In the closing mechanism of a circuit breaker, two levers 41 mm apart swing 28° together and carry two 11.94 mm pins between them, each with one of these rollers. One, 37 mm from the levers' pivot, strikes the straight edges of two hardened toggle plates, each 4.76 mm thick, in the middle 15 mm of the gap, with about 1.5 kN; the other, 66 mm from the pivot, presses on the flat 38 mm head of a spring with up to 1010 N and travels 11 mm across it. Both places take the same part, greased for life, which makes 4000 a year.

Both contacts move sideways under load, so a fixed pin would scrape across the spring's head and the toggle plates. A loose sleeve on each pin rolls instead.

One length serves both places. At 40.6 mm it covers the whole 38 mm spring head and keeps 0.4 mm of play between the levers. The toggle plates use only the middle of it.

The bore is 12 mm, 0.06 mm over the pin, and the outside 16 mm. That makes a 2 mm wall. The roller is case-hardened, because hard plate edges strike it on narrow lines, but the case is kept to 0.4 mm. With a case inside and outside, 2 − 2 × 0.4 = 1.2 mm of tough core remains to take the blow.

It is turned from bar, then ground inside and outside after hardening, so that it runs true on its pin.

The model, in build123d:

```python
"""Drive roller."""

from build123d import *

LEVER_X = 20.5
ROLLER_R = 8


def discs(across, *centres):
    with BuildSketch() as flat:
        with Locations(*centres or [(0, 0)]):
            Circle(across / 2)
    return flat.sketch


def pad(axis, start, end, *sketches, draft=0, mode=Mode.ADD):
    """Extrudes sketches along an axis. They are drawn in (y, z) for X, (x, z) for Y and (x, y) for Z, and draft narrows them toward the end."""
    plane = {"X": Plane.YZ.offset(start), "Y": Plane.XZ.offset(-start), "Z": Plane.XY.offset(start)}[axis]
    way = Vector(*[(end - start) * (a == axis) for a in "XYZ"])
    faces = [plane * face for sketch in sketches for face in sketch.faces()]
    extrude([f if f.normal_at().dot(way) > 0 else -f for f in faces], amount=way.length, taper=draft, mode=mode)


def cut(axis, start, end, *sketches, draft=0):
    pad(axis, start, end, *sketches, draft=draft, mode=Mode.SUBTRACT)


def plate(thick, shapes, *holes):
    """A flat piece on z = 0."""
    with BuildPart() as piece:
        pad("Z", 0, thick, *shapes)
        if holes:
            cut("Z", 0, thick, *holes)
    return piece.part


outside = 2 * ROLLER_R
bore = 12
long = 2 * LEVER_X - 0.4

result = plate(long, [discs(outside)], discs(bore))
```
